This gear drives one crankshaft of a robot joint reducer from a central pinion 26.75 mm away, 2.667 times slower. The pinion has 12 teeth of module 1.25, a 25° pressure angle and a profile shift of 0.05. From the gear's front face, where a circlip holds it, the crank offers an involute spline 5 mm long: 32 teeth, module 0.4, 25°, profile shift 0.35, 13.8 mm outside. A bearing's inner ring, 18.2 mm across, supports it from behind at 10.5 mm. The teeth turn in a pocket of 42 mm diameter with its floor at 7.2 mm; a 30 mm bore, narrowed to 21.8 mm by a circlip, leads on to the bearing. Torque is 2.6 N m, and 13 N m at an emergency stop. Mesh backlash should stay near 0.06 mm, and the gear must be in time however a mechanic fits it. 6,000 a year, running in grease.

The ratio gives 32 teeth. Unshifted, they would need 27.5 mm between centres; a profile shift of -0.61 closes this to 26.75 mm. Each tooth is thinned by 0.03 mm; with as much off the pinion's, the pair has 0.06 mm of backlash.

With 32 teeth on gear and spline alike, every fitting position is the same, provided that the teeth are hobbed in time with the broached bore. A 2.8 mm through hole, in line with a tooth gap and with a tooth of the bore, marks the timing. The small dimple, at 98°, lines up with neither and is no timing mark.

Teeth 6.5 mm wide stay 0.7 mm off the pocket's floor, and the 40.8 mm outside leaves 0.6 mm around. An 18 mm hub carries on to 10.5 mm, where it rests on the bearing ring, so the circlip only has to hold the gear from the front.

I turn it from 16MnCr5 bar, carburise it all over for tooth wear and grind the faces. The broach runs through the full length of the hub.

The model, in CadQuery:

```python
"""Spur gear."""

from math import acos, atan2, cos, degrees, hypot, pi, radians, sin, tan
import cadquery as cq


class Teeth:
    def __init__(self, count, module, angle, shift, thinned, outside):
        self.count, self.module, self.angle = count, module, angle
        self.shift, self.thinned, self.outside = shift, thinned, outside


EDGE = 0.5
SMALL_EDGE = 0.3
ROOT = 0.5
MODULE, PRESSURE_ANGLE = 1.25, 25
BACKLASH = 0.03  # off each tooth
GEAR = Teeth(32, MODULE, PRESSURE_ANGLE, -0.61, BACKLASH, 40.8)
CONE_W = 10
WASHER_T = 1
GEAR_Z = 4.5
PINS_Z = 26
FRONT_CONE = PINS_Z - WASHER_T
GEAR_W, HUB_D = 6.5, 18
HUB_END = FRONT_CONE - CONE_W
SPLINE = Teeth(GEAR.count, 0.4, PRESSURE_ANGLE, 0.35, 0, 13.8)  # the stock hob's 25 degrees for a spline's 30
HUB_BORE = 12.4
HUB_ROOT_D = 14
TIMING_HOLE_D, TIMING_HOLE_R = 2.8, 11
TIMING_MARK_D, TIMING_MARK_R, TIMING_MARK_ANGLE = 1.2, 9.7, 98


def polar(r, angle):
    return r * cos(radians(angle)), r * sin(radians(angle))


def flank_angle(teeth, r):
    """From the middle of a gap to its involute flank at radius r, in radians."""
    alpha, pitch = radians(teeth.angle), teeth.module * teeth.count / 2
    half_tooth = (teeth.module * (pi / 2 + 2 * teeth.shift * tan(alpha)) - teeth.thinned) / 2
    roll = acos(pitch * cos(alpha) / r)
    return pi / teeth.count - half_tooth / pitch - (tan(alpha) - alpha) + tan(roll) - roll


def hub_spline():
    """The ends and middles of the arcs of the gear's broached bore, which has the crank's own flanks."""
    pitch = 360 / SPLINE.count
    flank = [(r, degrees(flank_angle(SPLINE, r))) for r in (HUB_BORE / 2, (HUB_BORE + HUB_ROOT_D) / 4, HUB_ROOT_D / 2)]
    tooth = [*flank, (HUB_ROOT_D / 2, pitch / 2), *[(r, pitch - a) for r, a in flank[::-1]], (HUB_BORE / 2, pitch)]
    return [polar(r, k * pitch + a) for k in range(SPLINE.count) for r, a in tooth]


def tooth_gaps(teeth, width):
    """The gaps of involute teeth as their hob leaves them."""
    alpha, pitch, beyond = radians(teeth.angle), teeth.module * teeth.count / 2, teeth.outside / 2 + 0.16 * teeth.module
    hob_tip = 0.3 * teeth.module
    sunk = teeth.module * (1.25 - teeth.shift) - hob_tip
    aside = pitch * flank_angle(teeth, pitch) - sunk * tan(alpha) - hob_tip / cos(alpha)

    def root(lean):
        x, y = pitch - sunk - hob_tip * cos(lean), sunk * tan(lean) + hob_tip * sin(lean)
        return hypot(x, y), atan2(y, x) + (aside - sunk * tan(lean)) / pitch

    blend = [root((pi / 2 - alpha) * i / 5) for i in range(6)]
    flank = [(r, flank_angle(teeth, r)) for r in (blend[-1][0] + (beyond - blend[-1][0]) * i / 6 for i in range(1, 7))]
    left = [polar(r, degrees(a)) for r, a in blend + flank]
    right = [(x, -y) for x, y in left[::-1]]
    gap = (
        cq.Workplane()
        .moveTo(*left[0])
        .spline(left[1:6], includeCurrent=True)
        .spline(left[6:], includeCurrent=True)
        .threePointArc((beyond, 0), right[0])
        .spline(right[1:7], includeCurrent=True)
        .spline(right[7:], includeCurrent=True)
        .threePointArc((blend[0][0], 0), left[0])
        .close()
        .extrude(width)
        .val()
    )
    return cq.Workplane().polarArray(0, 0, 360, teeth.count).eachpoint(lambda loc: gap.moved(loc), True)


gear = (
    cq.Workplane()
    .circle(GEAR.outside / 2)
    .extrude(GEAR_W)
    .edges("%CIRCLE")
    .chamfer(SMALL_EDGE)
    .faces(">Z")
    .workplane()
    .circle(HUB_D / 2)
    .extrude(HUB_END - GEAR_Z - GEAR_W)
    .edges(cq.selectors.RadiusNthSelector(0))
    .edges("<Z")
    .fillet(ROOT)
    .faces(">Z")
    .edges()
    .chamfer(SMALL_EDGE)
    .faces(">Z")
    .workplane()
    .hole(HUB_BORE)
    .faces(">Z")
    .edges(cq.selectors.RadiusNthSelector(0))
    .chamfer(EDGE)
)
gear = gear.cut(tooth_gaps(GEAR, GEAR_W))

points = hub_spline()
bore = cq.Workplane().moveTo(*points[0])
for middle, end in zip(points[1::2], points[2::2] + points[:1]):
    bore = bore.threePointArc(middle, end)
gear = gear.cut(bore.close().extrude(HUB_END - GEAR_Z))

timing_hole = cq.Workplane().moveTo(-TIMING_HOLE_R, 0).circle(TIMING_HOLE_D / 2).extrude(GEAR_W)
timing_mark = cq.Solid.makeCone(
    TIMING_MARK_D / 2, 0, TIMING_MARK_D / 2, pnt=cq.Vector(*polar(TIMING_MARK_R, TIMING_MARK_ANGLE))
)
result = gear.cut(timing_hole).cut(timing_mark)
```
